This cap separates a motor's rear bearing from the encoder behind it. Measure from the shield's rear face, rearward positive, and from the shaft axis.

- Bearing liner: 72.03 mm bore. The bearing ends 8 mm inside it; a wave spring, 62 to 71 mm across, works at 3 mm height between bearing and cap.
- Shield threads M4: on a 44 mm radius at 30, 150 and 270 degrees, for the cap; on 61 mm at 45 degrees and every 90, for the encoder cover's long screws.
- Encoder: its flat spring tether is screwed down at (±42, 0) with M3, 5 mm behind the shield; its ring, 74 mm across, must flex freely. Screw heads on its front reach 25 mm radius.
- Encoder cover: 104 mm bore, slides over the cap.
- The encoder's lead passes at (0, 44.5) in an oval grommet, 13 x 6 mm; its plug, 11.2 x 3.3 mm, goes through first.
- IP65 against shield and cover, O-rings of 1.5 mm cord. 2,000 a year.

One thin round piece has to centre, seal and carry on both sides, so I die-cast it in A380 and turn the faces that fit.

In front, a spigot of 71.96 mm enters the liner by 5 mm, which leaves the wave spring its 3 mm. Its 62 mm bore gives the spring a full seat and clears the screw heads of the tether.

The plate is 5 mm thick. A recess 75 mm across and 1.5 mm deep lies under the tether's ring, so that the ring can flex; only the parts outside it rest on the plate. Behind it stands a rim of 103.96 mm, 5 mm high, that centres the cover.

There are two O-rings: one in the front face against the shield, one round the rim. Both grooves squeeze the 1.5 mm cord to 1.15 mm. The cap's screws and the lead's slot lie inside both rings. The cover's screws pass through four lugs outside them, so those need no seal.

The part in FreeCAD (millimetres):

```python
"""Bearing cap."""

import FreeCAD as App
import Part
from FreeCAD import Vector
from math import cos, dist, radians, sin, tan


def polar(radius, angle):
    return radius * cos(radians(angle)), radius * sin(radians(angle))


CLEAR = {2.5: 2.9, 3: 3.4, 4: 4.5, 5: 5.5, 6: 6.6, 8: 9}
PLAY = 0.04
DIE_STOCK = 0.5
REAR_BEARING, REAR_BEARING_Z = (35, 72, 17), 455  # 6207
REAR_BEARING_END = REAR_BEARING_Z + REAR_BEARING[2]
WAVE_H = 3
NECK_END, CAP_T, COVER_D = 480, 5, 110.4
LUG_R = 61
LUG_D = 9
LUG_ANGLES = [45 + 90 * k for k in range(4)]
LUGS = [polar(LUG_R, a) for a in LUG_ANGLES]
CAP_RIM_D, CAP_RIM_H, CAP_GROOVE_D, CAP_SEAL_R = 104, 5, 101.7, 51.3
CAP_SCREWS = [polar(44, a) for a in (30, 150, 270)]
LEAD_SLOT, LEAD_SLOT_AT = (13, 6), (0, 44.5)  # passes the encoder lead with its plug on
TETHER_OUTER = 42
TETHER_SCREWS = [(TETHER_OUTER, 0), (-TETHER_OUTER, 0)]


def broken(points):
    """The outline with each third number laid out as a chamfer."""
    out = []
    for k, (r, z, *size) in enumerate(points):
        for near in (points[k - 1], points[(k + 1) % len(points)]) if size else ():
            share = size[0] / dist((r, z), near[:2])
            out.append((r + (near[0] - r) * share, z + (near[1] - z) * share))
        if not size:
            out.append((r, z))
    return out


def revolved(points):
    outline = [Vector(r, 0, z) for r, z in broken(points)]
    face = Part.Face(Part.makePolygon(outline + outline[:1]))
    return face.revolve(Vector(0, 0, 0), Vector(0, 0, 1), 360)


def ring(outside, inside, length, z=0):
    base = Vector(0, 0, z)
    return Part.makeCylinder(outside / 2, length, base).cut(Part.makeCylinder(inside / 2, length, base))


def slot(centres, width, z=0):
    """The outline of a slot along x, by the distance between its end centres."""
    x, r = centres / 2, width / 2
    a, b = Vector(-x, -r, z), Vector(x, -r, z)
    c, d = Vector(x, r, z), Vector(-x, r, z)
    return Part.Wire([
        Part.LineSegment(a, b).toShape(),
        Part.Arc(b, Vector(x + r, 0, z), c).toShape(),
        Part.LineSegment(c, d).toShape(),
        Part.Arc(d, Vector(-x - r, 0, z), a).toShape(),
    ])


CAP_SPIGOT = NECK_END - REAR_BEARING_END - WAVE_H
CAP_SPIGOT_R = (REAR_BEARING[1] - PLAY) / 2
CAP_RIM_R = (CAP_RIM_D - PLAY) / 2
CAP_GROOVE, CAP_SEAL_GROOVE = (CAP_T + 1.5, CAP_T + 3.5), (2, 1.15)  # for O-rings of 1.5


def cover_radius(z):
    """The drafted edge of the plate, as cast."""
    return COVER_D / 2 + 0.1 - 0.2 * (z + DIE_STOCK) / (CAP_T + 2 * DIE_STOCK)


def lug(angle):
    """A lug with 2 degrees of draft, machined to the thickness of the plate."""
    outlines = [slot(6, LUG_D + 0.6 - 2 * (z + DIE_STOCK) * tan(radians(2)), z) for z in (0, CAP_T)]
    piece = Part.makeLoft(outlines, True, True)
    piece.translate(Vector(LUG_R - 3, 0, 0))
    return piece.rotated(Vector(0, 0, 0), Vector(0, 0, 1), angle)


# Pressure die casting, parted at the front of the plate
cap = revolved([
    (31, -CAP_SPIGOT),
    (CAP_SPIGOT_R, -CAP_SPIGOT, 0.5),
    (CAP_SPIGOT_R, 0),
    (cover_radius(0), 0),
    (cover_radius(CAP_T), CAP_T),
    (CAP_RIM_R, CAP_T),
    (CAP_RIM_R, CAP_T + CAP_RIM_H, 0.5),
    (48.5, CAP_T + CAP_RIM_H),
    (48.5, CAP_T),
    (37.5, CAP_T),
    (37.5, CAP_T - 1.5),
    (31, CAP_T - 1.5),
])
cap = cap.multiFuse([lug(a) for a in LUG_ANGLES]).removeSplitter()

cap = cap.cut(ring(CAP_RIM_D + 2, CAP_GROOVE_D, CAP_GROOVE[1] - CAP_GROOVE[0], CAP_GROOVE[0]))
cap = cap.cut(ring(2 * CAP_SEAL_R + CAP_SEAL_GROOVE[0], 2 * CAP_SEAL_R - CAP_SEAL_GROOVE[0], CAP_SEAL_GROOVE[1]))

for x, y in LUGS + CAP_SCREWS:
    cap = cap.cut(Part.makeCylinder(CLEAR[4] / 2, CAP_T + 2, Vector(x, y, -1)))
for x, y in TETHER_SCREWS:
    cap = cap.cut(Part.makeCylinder(1.5, CAP_T + 2, Vector(x, y, -1)))

lead_slot = Part.Face(slot(LEAD_SLOT[0] - LEAD_SLOT[1], LEAD_SLOT[1], -1)).extrude(Vector(0, 0, CAP_T + 2))
lead_slot.translate(Vector(*LEAD_SLOT_AT, 0))
cap = cap.cut(lead_slot)

result = cap.removeSplitter()
Part.show(result)
```
